This is the hand-turned screw that presses a swivelling pad onto the work. Zero is the centre of the pad's swivel; up is away from the work.

- Nut: 12.5 mm bore, 17.5 mm across the groove roots, 5 mm pitch, right hand, 30 degree flanks, about 20 mm long. The screw goes in from above and must not fall through.
- Pad: 12 mm socket with a 118 degree conical floor. A spring ring of 11.3 mm inside diameter sits 2 mm above zero. The pad's rim has a 14 mm opening 7 mm above zero.
- The pad must tilt 15 degrees each way.
- A 7.5 mm cross bar turns the screw and slides freely through it.
- Thrust 5,500 N, torque 14 N m, free travel at least 50 mm.
- Spatter and grinding dust; greased by hand. 3,000 a year.

Assembly from above sets the diameters. The ball is 11.9 mm, so it passes the 12.5 mm nut bore and fits the socket, while the 14.5 mm head cannot follow.

Between ball and thread the waist is 7.5 mm. It carries 5,500 / 44 = 125 MPa, and it is slim enough for the pad's rim to tilt 18 degrees before touching.

The thread is 17 mm outside with a 12 mm core. Full crests run from 17 to 88 mm above the ball's centre: 71 mm, enough for the 20 mm nut and 50 mm of travel. The crest tapers at both ends, and the lower taper helps it into the nut.

The bar's hole is 7.8 mm, a loose fit for sliding, and sits 110 mm up in the head.

I turn it from 42CrMo4 bar that is sold tempered, so no heat treatment follows to bend the thread. Blackening adds almost nothing to the flanks.

The model, in build123d:

```python
"""Spindle."""

from math import radians, tan
from build123d import *

THREAD_D, CORE_D, PITCH, THREAD_ANGLE = 17, 12, 5, 30
NUT_MAJOR = THREAD_D + 0.5
ROOT_W = 1.8
BALL_D, WAIST_D, WAIST_Z = 11.9, 7.5, 7
CORE_Z, CREST_FROM, CREST_TO, HEAD_Z = 14, 17, 88, 94
GROOVE_Z, TURNS = 12, 17
HEAD_D, SPINDLE_TOP, HEAD_CHAMFER = 14.5, 127.5, 2
CROSS_D, CROSS_Z = 7.8, 110


def thread_turn(root_d, root_w, open_d):
    """One turn of the thread's groove, rising from z = 0 on the -x side."""
    open_w = root_w + abs(open_d - root_d) * tan(radians(THREAD_ANGLE / 2))
    with BuildPart() as turn:
        with BuildLine() as path:
            Helix(PITCH, PITCH, root_d / 2)
        with BuildSketch(Plane.XZ):
            Polygon((root_d / 2, -root_w / 2), (open_d / 2, -open_w / 2), (open_d / 2, open_w / 2),
                    (root_d / 2, root_w / 2), align=None)
        sweep(path=path.line, is_frenet=True)
    return Rot(Z=180) * turn.part


groove = thread_turn(CORE_D, ROOT_W, NUT_MAJOR)
with BuildPart() as spindle:
    with BuildSketch(Plane.XZ):
        Polygon((0, 0), (WAIST_D / 2, 0), (WAIST_D / 2, WAIST_Z), (CORE_D / 2, CORE_Z), (THREAD_D / 2, CREST_FROM),
                (THREAD_D / 2, CREST_TO), (HEAD_D / 2, HEAD_Z), (HEAD_D / 2, SPINDLE_TOP), (0, SPINDLE_TOP), align=None)
    revolve()
    chamfer(spindle.edges().sort_by(Axis.Z)[-1], HEAD_CHAMFER)
    Sphere(BALL_D / 2)
    with BuildSketch(Plane.YZ), Locations((0, CROSS_Z)):
        Circle(CROSS_D / 2)
    extrude(amount=HEAD_D, both=True, mode=Mode.SUBTRACT)
    for k in range(TURNS):
        add(Pos(Z=GROOVE_Z + k * PITCH) * groove, mode=Mode.SUBTRACT)

result = spindle.part
```
